Design the rotating top of a drone motor, which joins magnet ring, shaft and propeller. Its top face is the datum. The propeller hub sits there, held by four M3 screws on a 26 mm circle. A 12.03 mm shaft comes through the middle from above; its 15.95 mm head rests on the top face. The steel magnet ring, 80 mm inside and 83 outside, starts 6 mm down, with magnets inside it from 10 mm down. The upper bearing's inner ring, 15.8 mm across, starts 7 mm down. Fixed parts lie below: the motor base from 7 mm down, out to 22 mm radius, and the windings from 7.5 mm down, out to 37 mm radius. It turns at up to 4,500 rpm with 6 N·m and 147 N of thrust, and the windings need cooling air. Four motors per aircraft make 2,000 a year.

Everything here must run true to the shaft, so I turn it from 6061 bar and mill only the vents and threads.

The middle is a hub 38 mm across and 6 mm thick, which gives the M3 screws 6 mm of thread and the shaft a long press fit. It clears the fixed base by 1 mm. A small nose, 15.8 mm across, reaches down one more millimetre and touches only the bearing's inner ring.

From hub to rim runs a 3 mm web, 4.5 mm above the windings. The rim is 83 mm across, flush with the magnet ring. A 2.5 mm spigot, 79.94 mm across, centres that ring while the adhesive sets, and ends 1.5 mm above the magnets.

Six curved vents, 9 mm wide, let air through. At 30 mm radius the peak torque is 200 N in all, or 33 N on each of the six spokes, so there is metal to spare at about 6.5 mm wide.

The part in build123d (millimetres):

```python
"""Motor bell. Its top face, the datum, is at z = 50; what lies below it has a smaller z."""

import math
from build123d import *

ARM_ANGLES = (45, 135, 225, 315)
POD_D = 83
MOTOR_HIGH = 43
RING_BORE = 80
BELL_Z, BELL_TOP, BELL_WEB, BELL_SPIGOT, BELL_HUB_D = 44, 50, 3, 2.5, 38
VENTS, VENT_AT, VENT_W, VENT_SPAN = 6, 30, 9, 30
BEARING_BORE = 12
INNER_RING_D = 15.8
HUB_PCD = 26


def sin(angle):
    return math.sin(math.radians(angle))


def cos(angle):
    return math.cos(math.radians(angle))


def polar(radius, angle, across=0):
    return (radius * cos(angle) - across * sin(angle), radius * sin(angle) + across * cos(angle))


def cross(pcd):
    """Four holes on a circle, at 45 degrees to the axes."""
    return [polar(pcd / 2, angle) for angle in ARM_ANGLES]


def broken(points):
    """An outline of (radius, height); a third number breaks that corner by so much."""
    out = []
    for k, point in enumerate(points):
        here = Vector(*point[:2])
        if len(point) == 2:
            out.append(point)
        else:
            for other in (points[k - 1], points[(k + 1) % len(points)]):
                spot = here + (Vector(*other[:2]) - here).normalized() * point[2]
                out.append((spot.X, spot.Y))
    return out


def section(points, axis="Z"):
    """The half section of a round piece, for revolving about that axis."""
    with BuildSketch(Plane.XZ if axis == "Z" else Plane.XY) as half:
        Polygon(*[point if axis == "Z" else point[::-1] for point in broken(points)], align=None)
    return half.sketch


BELL_RIM_BORE = RING_BORE - 4
BELL_PROFILE = [(BEARING_BORE / 2, MOTOR_HIGH, 0.3), (INNER_RING_D / 2, MOTOR_HIGH), (INNER_RING_D / 2, BELL_Z), (BELL_HUB_D / 2, BELL_Z), (BELL_HUB_D / 2, BELL_TOP - BELL_WEB), (BELL_RIM_BORE / 2, BELL_TOP - BELL_WEB),
                (BELL_RIM_BORE / 2, BELL_Z - BELL_SPIGOT), (RING_BORE / 2 - 0.03, BELL_Z - BELL_SPIGOT, 0.4), (RING_BORE / 2 - 0.03, BELL_Z), (POD_D / 2, BELL_Z), (POD_D / 2, BELL_TOP, 2), (BEARING_BORE / 2, BELL_TOP, 0.3)]


def vent_outline():
    with BuildSketch() as vent:
        SlotArc(CenterArc((0, 0), VENT_AT, -VENT_SPAN / 2, VENT_SPAN, mode=Mode.PRIVATE), VENT_W)
    return vent.sketch


with BuildPart() as bell:
    revolve(section(BELL_PROFILE), Axis.Z)
    with BuildSketch():
        with PolarLocations(0, VENTS):
            add(vent_outline())
    extrude(amount=BELL_TOP, mode=Mode.SUBTRACT)
    with Locations(*cross(HUB_PCD)):
        Hole(3 / 2)

result = bell.part
```
